The driven axle of a small floor toy turns in a plastic cage and carries a gear and two wheels, all of which must turn with it.

Measured along the axle from the cage's middle:
- Cage walls at -8.5 to -7 and 7 to 8.5, with running seats 2.1 mm wide. These are slots open below: the axle goes in with its gear and wheels on, and a cover then shuts them.
- Outer wheel: hub from -12.8 to -8.6, tyre at -11.4.
- Gear: hub from -6 to 2.2. It must be pressed home against something at -6, as its mesh depends on that place.
- Inner wheel: hub from 2.2 to 6.4, tyre at 5.
- All three hubs have press bores of 1.97 mm.
- The axle may not drift sideways by more than 0.5 mm.
- Nothing may stand out past 10 on the inner side.
- Up to 34 N on the tyres, at worst all on the outer one; 74 N·mm at motor stall; 273 rpm.
- Needed: 200,000 a year.

A 2 mm steel pin 21.3 mm long reaches from the outer wheel's face to the far side of the cage.

The worst load is 34 N on the overhung outer tyre, 3.65 mm from the middle of the cage wall. That gives 34 × 3.65 / 0.785 = 158 MPa, which drawn C10C wire bears.

A collar 3.4 mm across and 0.8 mm thick is upset on the wire, from 6 to 6.8 mm from the outer end. It does two jobs. The gear is pressed up against it, which sets the mesh, and its other face runs 0.2 mm from the cage wall. With the outer wheel's hub on the far side of that wall, the axle is held both ways without clips.

At 200,000 a year, heading forms the collar and wastes no bar, where turning would cut away most of a thicker one. Both ends have 0.2 mm chamfers to enter the hubs. The press seats are knurled afterwards.

The model, in build123d:

```python
"""Drive axle. Its collar and the outer wheel's hub hold it to one wall of the cage.

It is drawn along z from its outer end at z = 0, so the cage's middle, from which the places below are measured, lies at z = 12.8.
"""

from build123d import *

WALL = 1.5
PLAY = 0.2  # between mouldings that run on each other
SHAFT_D, SHAFT_CHAMFER, SHAFT_COLLAR_D, SHAFT_COLLAR_H = 2, 0.2, 3.4, 0.8  # gears are pressed up to the collar
WHEEL_W = 4.2
RIM_W = 2.8
OUTER_TREAD, INNER_TREAD = -11.4, 5
TREAD_AT = WHEEL_W - RIM_W / 2  # from the hub's end
CAGE_W = 17
AXLE_ENDS = (OUTER_TREAD - RIM_W / 2, CAGE_W / 2)
CROWN_HUB = (WALL + PLAY + SHAFT_COLLAR_H - CAGE_W / 2, INNER_TREAD - TREAD_AT)  # from the axle's collar to the inner wheel


def rod(x, y, d, z0, z1):
    """An upright cylinder."""
    return Solid.make_cylinder(d / 2, abs(z1 - z0), Plane((x, y, min(z0, z1))))


length = AXLE_ENDS[1] - AXLE_ENDS[0]
collar = CROWN_HUB[0] - SHAFT_COLLAR_H - AXLE_ENDS[0]
d = SHAFT_D

with BuildPart() as pin:
    Cylinder(d / 2, length, align=(Align.CENTER, Align.CENTER, Align.MIN))
    chamfer(pin.edges().filter_by(GeomType.CIRCLE), SHAFT_CHAMFER)
    if collar:
        add(rod(0, 0, SHAFT_COLLAR_D, collar, collar + SHAFT_COLLAR_H))

result = pin.part
```
